Splashes must not enter a servo motor between its rear cover and the flat shield in front of it, and this gasket fills the 1 mm gap that the two leave when they meet metal to metal; the joint may reach 100 °C. Seen from the rear and measured from the shaft axis, the cover's face has a 72 bore, walls out to 40 at the sides and bottom, where its fins begin, lower corners notched from 28.25 out with a 45 degree land 43.3 out at the bottom of each notch, and an open top 54 wide between two arms that end 28.05 up; M4 screws cross the gap on an 83 circle at 34.5, 145.5, 235.5 and 304.5 degrees, and 3 mm dowels at radius 40.4, 225 and 315 degrees. A block on the shield closes the open top: its underside is 28.25 up, and sealant fills the 0.2 seam between it and the arms. Two of the shield's own screws are sunk in its face under the gasket, in 7.5 counterbores on the same 83 circle at 212 and 328 degrees. The yearly need is 1,500, and the gasket must stay on the cover while that is slid into place.

The gap is fixed by metal, so the gasket needs a soft material that seals at a known squeeze. Closed-cell EPDM sponge, 1.5 thick, is pressed to 1.0, two thirds of its height. It stands the heat, and an adhesive back holds it on the cover during assembly. A steel-rule die cuts it cheaply from sheet.

The outline follows the cover's face: 80 wide, open at the top, with two arms that end at 28.05. The window is 68, so the sponge reaches 2 past the edge of the bore, and the full 4 mm of wall at the sides is used.

The screws pass through 4.5 holes. Round holes for the dowels would leave only 1.3 of sponge outside them at the cut corners, which would tear. The dowels therefore get notches, 3.3 wide and open to the outside, with about 2.8 of sponge left between notch and bore. The seal is narrowest at the shield's two counterbores, which the sponge bridges: 1.75 of it is pressed between counterbore and bore, and about 1.1 between counterbore and outer edge, together as much as at the notches.

The model, in FreeCAD:

```python
"""Cover gasket."""

from math import cos, radians, sin

import FreeCAD as App
import Part
from FreeCAD import Vector

FRAME = 89
FIN_SPAN = 56.5  # over the two thick fins of a side
CORNER_LAND = 33
FIN_DEPTH = 4.5
M4_CLEAR = 4.5
DOWEL_D, DOWEL_L, DOWEL_RADIUS = 3, 10, 40.4  # ISO 2338
COVER_DOWEL_ANGLES = (225, 315)
GASKET_T = 1.5
STOP_PLAY = 0.3
SEAM_GAP = 0.2  # the cover slides in under the block with this clearance
COVER_TOP = FIN_SPAN / 2 - SEAM_GAP
COVER_MOUTH = 54
COVER_SCREW_PCD, COVER_SCREW_ANGLES = 83, (34.5, 145.5, 235.5, 304.5)
GASKET_WINDOW_D = 68


def polar(radius, angle):
    return radius * cos(radians(angle)), radius * sin(radians(angle))


COVER_SCREWS = [polar(COVER_SCREW_PCD / 2, a) for a in COVER_SCREW_ANGLES]


def body_outline(land=CORNER_LAND):
    """The square of the frame with its corners cut back for the mounting bolts."""
    a, b, c = FRAME / 2, FIN_SPAN / 2, land
    corner = [(a, b), (c, b), (b, c), (b, a)]
    points = []
    for _ in range(4):
        points += [Vector(x, y, 0) for x, y in corner]
        corner = [(-y, x) for x, y in corner]
    return Part.Face(Part.makePolygon(points + points[:1]))


def dowel_notch(angle):
    r, w = DOWEL_RADIUS, (DOWEL_D + STOP_PLAY) / 2
    p1, p2 = Vector(r + DOWEL_L, -w, 0), Vector(r, -w, 0)
    p3, p4 = Vector(r, w, 0), Vector(r + DOWEL_L, w, 0)
    wire = Part.Wire([
        Part.LineSegment(p1, p2).toShape(),
        Part.Arc(p2, Vector(r - w, 0, 0), p3).toShape(),
        Part.LineSegment(p3, p4).toShape(),
        Part.LineSegment(p4, p1).toShape(),
    ])
    notch = Part.Face(wire).extrude(Vector(0, 0, GASKET_T))
    return notch.rotated(Vector(0, 0, 0), Vector(0, 0, 1), angle)


width = FRAME - 2 * FIN_DEPTH
part = body_outline().extrude(Vector(0, 0, GASKET_T))
part = part.common(Part.makeBox(width, width / 2 + COVER_TOP, GASKET_T, Vector(-width / 2, -width / 2, 0)))

part = part.cut(Part.makeBox(COVER_MOUTH, FRAME, GASKET_T, Vector(-COVER_MOUTH / 2, 0, 0)))
window = Part.makeCylinder(GASKET_WINDOW_D / 2, GASKET_T)
window.rotate(Vector(0, 0, 0), Vector(0, 0, 1), 90)  # seam in the open mouth
part = part.cut(window)
for x, y in COVER_SCREWS:
    part = part.cut(Part.makeCylinder(M4_CLEAR / 2, GASKET_T, Vector(x, y, 0)))
for angle in COVER_DOWEL_ANGLES:  # notches, open to the outside
    part = part.cut(dowel_notch(angle))

result = part.removeSplitter()
Part.show(result)
```
